Two side rails carry a beach cleaner's swinging pickup; 60 a year, in wet sand. Coordinates are mm forward and up from the lift pivot; the ground is at -465. The pivot's 62 mm boss has four M6 on a 76 circle. A belt descends at 36 degrees. Its foot bearing, 635 along, has M12 bolts 99 apart along the slope and slides 6 each way. M6 slide screws sit at 90, 245, 400 and 555 along, 26 above the line; M10 ties at 150, 330 and 510, 3 above. The lift ram's 12 mm pin at (352, -110) needs 35 of free travel down the ram's 74-degree line. A motor at (502, -194), M10 bolts 99 apart vertically, slides 8 along a 37-degree chain. A 16 mm rod passes (585, -247). M8 joints: arm (635, -353), (635, -293); blade (621, -430), (594, -372); skid (480, -443), (550, -443). A rock pushes 2,100 N rearward at (730, -459).

Nearly everything on this rail is a hole in the right place, so it is one flat plate with every hole and slot cut in a single laser program. That keeps the bearings, motor and blade true to each other without jigs.

If one rail takes the whole 2,100 N, the narrow neck below the pivot bends with about 330 N m at its lower end. It is 122 mm deep there, so in 5 mm plate that is 330,000 / (5 x 122² / 6) = 27 MPa. Plain S235 will do, and the thickness serves sideways stiffness between the ties.

The adjustments are slots. The foot bearing has 12 mm of travel for belt tension, the motor 8 mm for its chain, and the ram's pin 35 mm so that the pickup can ride up over a bump. The plate widens towards the front to reach the motor, arm and blade, and its lower edge lies 6 mm above level ground. Corners are rounded to 10 mm.

CAD program (CadQuery, mm):

```python
"""Pickup rail, in side view: x is forward and y up from the ground.

The lift pivot, from which the brief measures, is at (-30, 465) here.
"""

import math
import cadquery as cq

PLATE = 5
CLEAR = {3: 3.4, 4: 4.5, 5: 5.5, 6: 6.6, 8: 9, 10: 11, 12: 13.5}
HEAD, SLOPE = (-30, 465), 36  # lift pivot and head shaft
CHAIN_PITCH = 12.7
CHAIN_PLATE = 11.8
BELT_TEETH = 20
BELT_RUN = 50
BELT_ROD = 6
BELT_C = BELT_RUN * CHAIN_PITCH
BOSS_D = 62
BOSS_PCD = 76
TIES = (150, 330, 510)
TIE_D = 20
SLIDE_H = 18
SLIDE_SCREWS = (90, 245, 400, 555)
RUNNER_H = 25
SKID_BOLTS = ((450, 22), (520, 22))
UNIT_BOLTS = 99
ROTOR = (695, 103)
CHAIN_SLOPE = 37
CHAIN_LINKS = 58
ROTOR_TEETH = 15
MOTOR_TEETH = 13
CHAIN_TAKE_UP = (-1, 7)  # the rotor's motor slides so far along the chain
ENTRY = ((700, 6), (625, 20), (578, 120))
ROD = (555, 218)
ROD_D = 16
ARM_BOLTS = ((605, 112), (605, 172))
RAM_TOP = (400, 630)
RAM_FOOT = (322, 355)
RAM_PIN_D = 12
RAM_FLOAT = 35  # the pickup hangs at the end of two slots; on its skid it rides up in them, by 70 at the blade


def polar(centre, radius, degrees):
    return centre[0] + radius * math.cos(math.radians(degrees)), centre[1] + radius * math.sin(math.radians(degrees))


def along(u, v=0):
    """A point u down the conveyor from its head and v above its middle."""
    return polar(polar(HEAD, u, -SLOPE), v, 90 - SLOPE)


def on_line(a, b, s, off=0):
    """The point s from a toward b, and off to the left of that way."""
    heading = math.degrees(math.atan2(b[1] - a[1], b[0] - a[0]))
    return polar(polar(a, s, heading), off, heading + 90)


def pitch_r(teeth):
    return CHAIN_PITCH / 2 / math.sin(math.pi / teeth)


FOOT = along(BELT_C)
CHAIN_C = (CHAIN_LINKS - (ROTOR_TEETH + MOTOR_TEETH) / 2) / 2 * CHAIN_PITCH
ROTOR_MOTOR = polar(ROTOR, CHAIN_C, 180 - CHAIN_SLOPE)
FOOT_BOLTS = [along(BELT_C + k * UNIT_BOLTS / 2) for k in (-1, 1)]
MOTOR_BOLTS = [(ROTOR_MOTOR[0], ROTOR_MOTOR[1] + k * UNIT_BOLTS / 2) for k in (-1, 1)]
ENTRY_BOLTS = [on_line(*ENTRY[1:], s, 24) for s in (28, 92)]
BELT_TOP = pitch_r(BELT_TEETH) - CHAIN_PLATE / 2  # where the chains lie on their slides
TIE_V = pitch_r(BELT_TEETH) - BELT_ROD / 2 - RUNNER_H - TIE_D / 2
BOSS_SCREWS = [polar((0, 0), BOSS_PCD / 2, 45 + 90 * k) for k in range(4)]
RAM_SLOPE = math.degrees(math.atan2(RAM_FOOT[1] - RAM_TOP[1], RAM_FOOT[0] - RAM_TOP[0]))


def circles(plate, d, points):
    return plate.pushPoints(points).circle(d / 2).cutBlind(PLATE)


def slots(plate, d, points, travel, degrees):
    """Slots in the plate, in which what stands at points can go from travel[0] to travel[1] along that way."""
    middles = [polar(p, sum(travel) / 2, degrees) for p in points]
    return plate.pushPoints(middles).slot2D(travel[1] - travel[0] + d, d, degrees).cutBlind(PLATE)


rail = (
    cq.Workplane("XY")
    .polyline([along(-52, 40), along(-52, -28), along(-28, -52), along(30, -52), along(70, -42), along(BELT_C - 130, -42), (425, 6), (620, 6), (622, 190), (572, 238),
               (535, 240), (490, 332), (362, 385), (295, 385), along(230, 80), along(-12, 80)])
    .close()
    .extrude(PLATE)
    .edges("|Z")
    .fillet(10)
)
rail = slots(rail, 40, [FOOT], (-6, 6), -SLOPE)  # the foot shaft slides to tension the belt
rail = slots(rail, CLEAR[12], FOOT_BOLTS, (-6, 6), -SLOPE)
rail = slots(rail, 34, [ROTOR_MOTOR], CHAIN_TAKE_UP, 180 - CHAIN_SLOPE)
rail = slots(rail, CLEAR[10], MOTOR_BOLTS, CHAIN_TAKE_UP, 180 - CHAIN_SLOPE)
rail = slots(rail, RAM_PIN_D + 0.2, [RAM_FOOT], (0, RAM_FLOAT), RAM_SLOPE)
rail = circles(rail, BOSS_D + 0.2, [HEAD])
rail = circles(rail, CLEAR[6], [(HEAD[0] + a, HEAD[1] + b) for a, b in BOSS_SCREWS])
rail = circles(rail, ROD_D + 0.5, [ROD])
rail = circles(rail, CLEAR[10], [along(u, TIE_V) for u in TIES])
rail = circles(rail, CLEAR[8], [*ENTRY_BOLTS, *ARM_BOLTS, *SKID_BOLTS])
rail = circles(rail, CLEAR[6], [along(u, BELT_TOP - SLIDE_H / 2) for u in SLIDE_SCREWS])

result = rail
```
